- Keeps dust and fingers out of an encoder's room on top of a gear unit.
- Datum: the shaft's axis, and the flat rim round the room.
- Room: 86 mm in diameter, in a round face 104 mm across. Three M3 threads lie on a 94 mm circle at 90°, 210° and 330°.
- A 38 mm shaft turns slowly in the middle and stands 7 mm above the rim.
- The code disc's hub, 46 mm across, turns with it. Its top is 3 mm below the rim.
- A 4 mm cable rises from the encoder at 38.5 mm radius, at 45°, and needs a rubber sleeve made for a 6 mm hole, 5 mm long under its flange.
- No load beyond handling. Dry laboratory air.
- Five are needed each year.

The lid must sit central, because a shaft turns in its hole. A spigot of 85.9 mm locates it in the 86 mm room. It reaches in only 1.5 mm, which leaves 1.5 mm over the code disc's hub. The 39 mm hole clears the shaft by 0.5 mm all round, small enough to keep fingers and most dust out.

All these features are round, so it is turned from aluminium 6061-T6, from both sides, and then drilled in a jig. The rim is 102 mm across, just inside the face below it.

The plate is 3.5 mm thick. The M3 countersinks take 1.7 mm of that, so the heads lie flush with metal under them. With the spigot, the cable's 6 mm hole is 5 mm long, which gives the rubber sleeve its full seat.

CAD program (CadQuery, mm):

```python
"""Sensor lid."""

import math
import cadquery as cq

CLEAR = {2: 2.4, 3: 3.4, 4: 4.5, 5: 5.5, 6: 6.6, 8: 9, 10: 10.5, 12: 12.5}
SINK = 2.24  # countersink for ISO 10642, in diameters
POCKET_D = 86
LID_D, LID_T, LID_HOLE, LID_SPIGOT = 102, 3.5, 39, 1.5
LID_PCD = 94
LID_CABLE_R = 38.5
LID_CABLE_D = 6
READER_ANGLE = 45
RING_GUIDES = (210, 330)


def sin(degrees):
    return math.sin(math.radians(degrees))


def cos(degrees):
    return math.cos(math.radians(degrees))


def polar(radius, degrees):
    return radius * cos(degrees), radius * sin(degrees)


def bolt_circle(diameter, count, start=0):
    return [polar(diameter / 2, start + 360 * k / count) for k in range(count)]


LID_SCREWS, LID_CABLE = bolt_circle(LID_PCD, 3, RING_GUIDES[0]), polar(LID_CABLE_R, READER_ANGLE)

spigot = (
    cq.Workplane("XY")
    .circle((POCKET_D - 0.1) / 2)
    .extrude(-LID_SPIGOT)
    .faces("<Z")
    .edges()
    .chamfer(0.4)
)

lid = (
    cq.Workplane("XY")
    .circle(LID_D / 2)
    .extrude(LID_T)
    .faces(">Z")
    .edges()
    .chamfer(0.5)
    .union(spigot)
    .faces(">Z")
    .workplane(origin=(0, 0, LID_T))
    .hole(LID_HOLE)
    .edges("%CIRCLE")
    .edges(cq.selectors.RadiusNthSelector(0))
    .chamfer(0.4)
)

lid = (
    lid.faces(">Z")
    .workplane(origin=(0, 0, LID_T))
    .pushPoints(LID_SCREWS)
    .cskHole(CLEAR[3], SINK * 3, 90)
    .pushPoints([LID_CABLE])
    .hole(LID_CABLE_D)
)

result = lid
```
